A seal is wanted between a robot's forearm and each of its two side covers, against dust and splashing water, 500 a year in all. With the wrist axis as datum and x toward the tool, the cover's rim is an oval from x = −223 to 34 mm, 95 mm high, with a straight rear edge. Feet of 5.6 mm at (−212, ±30), (−166, 41.5), (−94, 41), (−24, 33.5), (−132, −43), (−54, −41.5) and (23, −26.5) hold the gap at 1 mm; on one side a round recess of 62.5 mm surrounds the wrist axis, and the rim's rear edge has a moulding gate at its middle.

The covers are light plastic and their screws are far apart, so the seal must close under little force. Closed-cell foam does that. I take 1.5 mm sheet, which the 1 mm gap squeezes by a third.

The part is a 4.5 mm band that follows the rim. Round each foot it widens to a 10.2 mm eye with a 5.8 mm hole, so the foot passes through and touches metal. The band is trimmed along the 62.5 mm recess, where it would have nothing to lie on, and set back 0.7 mm at the gate, so a remnant there cannot lift it.

At the front foot, (23, −26.5), rim and recess leave no room for a whole eye: only 0.5 mm of foam stands outside the hole and 0.9 mm inside it, less than the sheet is thick. Foam alone can't be trusted to seal there, so a 1 mm bead of neutral-cure silicone goes round that foot's hole on both faces of the foam, toward the metal and toward the cover, and the cover is screwed down while it is wet. The two beads hold 2 × 0.79 mm² × 18 mm = 28 mm³ and the slit between foot and foam only 2 mm³, so the silicone fills the slit and joins foot, foam, metal and cover. What comes out at the rim is wiped off, and the rest cures in a day. Whoever takes a cover off cuts the beads, cleans both faces and fits a new gasket with fresh beads.

Flat foam turned over fits the opposite side, so one outline serves both covers. A laser cuts it without a tool.

CAD program (CadQuery, mm):

```python
"""Forearm gasket, flat in XY with y as the cover's height. The wrist axis stands at x = 386 (FOREARM_LENGTH), not at the origin."""

import math
import cadquery as cq

FOREARM_LENGTH = 386
FOAM = 1.5

SHARP = "sharp"  # marks a corner in an outline


def inset(outline, by):
    """An outline moved inward."""
    points = [cq.Vector(*p[:2]) for p in outline]
    hand = math.copysign(1, sum(a.cross(b).z for a, b in zip(points, points[1:] + points[:1])))
    out = []
    for k, here in enumerate(points):
        a, b = (here - points[k - 1]).normalized(), (points[(k + 1) % len(points)] - here).normalized()
        mean = (a + b).normalized()
        step = cq.Vector(-mean.y, mean.x) * (hand * by / (mean.dot(a) if SHARP in outline[k] else 1))
        out.append((here.x + step.x, here.y + step.y, *outline[k][2:]))
    return out


COLLAR_END = 162
OVAL = [(COLLAR_END + 1, 32, SHARP), (190, 42), (225, 47), (290, 46), (350, 40), (392, 33), (413, 22), (420, 0), (418, -20), (406, -33), (375, -41), (330, -47), (260, -48), (200, -44), (COLLAR_END + 1, -32, SHARP)]
OVAL_SCREWS = [(174, 30), (220, 41.5), (292, 41), (362, 33.5), (174, -30), (254, -43), (332, -41.5), (409, -26.5)]  # the last has too little foam round it: at fitting, silicone goes round its hole on both faces
HOUSING_5_FLANGE = 62
FOREARM_RECESS = HOUSING_5_FLANGE + 0.5  # diameter
SCREW_FOOT = 5.6  # under each boss it reaches through the gasket, and sets the squeeze
OVAL_GATE = (OVAL[0][0], 0)
GASKET_BAND = 4.5
GASKET_EYE = 10.2
GATE_RELIEF = (10, 1.4)  # a gasket stands back from its cover's gate


def flat(outline):
    """A sheet of foam in XY: a spline from the first corner to the last, closed by a line."""
    points = [p[:2] for p in outline]
    return cq.Workplane("XY").moveTo(*points[0]).spline(points[1:], includeCurrent=True).close().extrude(FOAM)


eyes = (
    cq.Workplane("XY")
    .pushPoints(OVAL_SCREWS)
    .circle(GASKET_EYE / 2)
    .extrude(FOAM)
    .intersect(flat(inset(OVAL, 1)))
)

rubber = (
    flat(OVAL)
    .cut(flat(inset(OVAL, GASKET_BAND)))
    .union(eyes)
    .cut(cq.Workplane("XY").pushPoints(OVAL_SCREWS).circle(SCREW_FOOT / 2 + 0.1).extrude(FOAM))
    .cut(cq.Workplane("XY").moveTo(*OVAL_GATE).rect(GATE_RELIEF[1], GATE_RELIEF[0]).extrude(FOAM))
    .cut(cq.Workplane("XY").moveTo(FOREARM_LENGTH, 0).circle(FOREARM_RECESS / 2).extrude(FOAM))
)

result = rubber
```
